- Shelf for electronics between the two side plates of a spraying drone. One design serves two places; 400 a year.
- Datum: the shelf's centre, x along the machine.
- Side plates: inner faces at y = ±40 mm, outer faces at ±42.5. Each has two slots, 18 long and 2.65 high with round ends, at x = ±32.
- Place one carries a motor speed controller with its fan, 314 g, on four M3 threads at x = ±36, y = ±20, screwed from below.
- Place two carries a flight controller, 62 x 46, centred at x = -20, and a satellite receiver with compass, 40 across, at x = 32. Both are stuck on.
- Outdoor use, damp air, constant vibration.

The second place sets the length: the two units reach from x = -51 to 52, so I make the shelf 104 long. The slots suggest a flat plate that the side plates trap, with no brackets or screws of its own.

I rout it from 2.5 mm phenolic laminate. It insulates, doesn't disturb the compass, and weighs about half as much as the same plate in aluminium. Routing needs no tooling.

Four tabs, 16 long, end flush with the side plates' outer faces. They have only 0.07 mm of play in the slots' height, since their corners reach into the round ends, where 2.57 of the 2.65 is left. Stock 2.5 sheet strays by about 0.2, so untreated a 2.7 one is 0.13 too thick to go in, and a 2.3 one has 0.27 of play and rattles. The drawing therefore limits the tabs to 2.5 thick at most: thicker sheet is skimmed there on the router, from above and from the body's edge outward. A bead of neutral-cure silicone goes into each slot at assembly and takes up the play. It doesn't attack the aluminium, but it needs a day to cure before the first flight, and has to be cut when a side plate comes off. The body is 79.8 wide, so it clears each plate by 0.1. A cutter can't leave a sharp inner corner, so each tab's root gets a round relief of 1.6 radius; otherwise the corner would hold the plates apart. Four 3.4 holes take the speed controller's screws and stay empty in the other place.

CAD program (FreeCAD, mm):

```python
"""Shelf. The origin is in the middle of its underside."""

import math

import FreeCAD as App
import Part
from FreeCAD import Vector

CLEAR = {3: 3.4, 4: 4.5, 5: 5.5, 6: 6.6}
INSIDE, PLATE = 40, 2.5  # half the room between the side plates, and their thickness
OUTSIDE = INSIDE + PLATE
TAB = 16
SHELF_TABS = (-32, 32)
SHELF_LENGTH = 104
GOVERNOR_SCREWS = [(x, y) for x in (-36, 36) for y in (-20, 20)]

CORNER, TAB_CORNER, RELIEF = 4, 0.5, 1.6  # radii


def line(a, b):
    return Part.LineSegment(Vector(*a), Vector(*b)).toShape()


def arc(x, y, r, start, end):
    """An arc about (x, y) from one angle to another, in degrees."""
    angles = [math.radians(a) for a in (start, (start + end) / 2, end)]
    return Part.Arc(*[Vector(x + r * math.cos(a), y + r * math.sin(a), 0) for a in angles]).toShape()


end = SHELF_LENGTH / 2
edge = INSIDE - 0.1

# one long side with its tabs, from left to right, and the right end
half = [arc(-end + CORNER, edge - CORNER, CORNER, 180, 90)]
x0 = -end + CORNER
for x in SHELF_TABS:
    left, right = x - TAB / 2, x + TAB / 2
    half += [
        line((x0, edge), (left - 2 * RELIEF, edge)),
        arc(left - RELIEF, edge, RELIEF, 180, 360),  # reliefs at the tabs' roots
        line((left, edge), (left, OUTSIDE - TAB_CORNER)),
        arc(left + TAB_CORNER, OUTSIDE - TAB_CORNER, TAB_CORNER, 180, 90),
        line((left + TAB_CORNER, OUTSIDE), (right - TAB_CORNER, OUTSIDE)),
        arc(right - TAB_CORNER, OUTSIDE - TAB_CORNER, TAB_CORNER, 90, 0),
        line((right, OUTSIDE - TAB_CORNER), (right, edge)),
        arc(right + RELIEF, edge, RELIEF, 180, 360),
    ]
    x0 = right + 2 * RELIEF
half += [
    line((x0, edge), (end - CORNER, edge)),
    arc(end - CORNER, edge - CORNER, CORNER, 90, 0),
    line((end, edge - CORNER), (end, -edge + CORNER)),
]

# the other half is the same, turned half a turn
outline = Part.Wire(half + [e.rotated(Vector(0, 0, 0), Vector(0, 0, 1), 180) for e in half])
plate = Part.Face(outline).extrude(Vector(0, 0, PLATE))  # the tabs' upper limit: thicker sheet is skimmed there, and silicone in the slots takes up the play

holes = [Part.makeCylinder(CLEAR[3] / 2, PLATE + 2, Vector(x, y, -1)) for x, y in GOVERNOR_SCREWS]

result = plate.cut(holes)
Part.show(result)
```
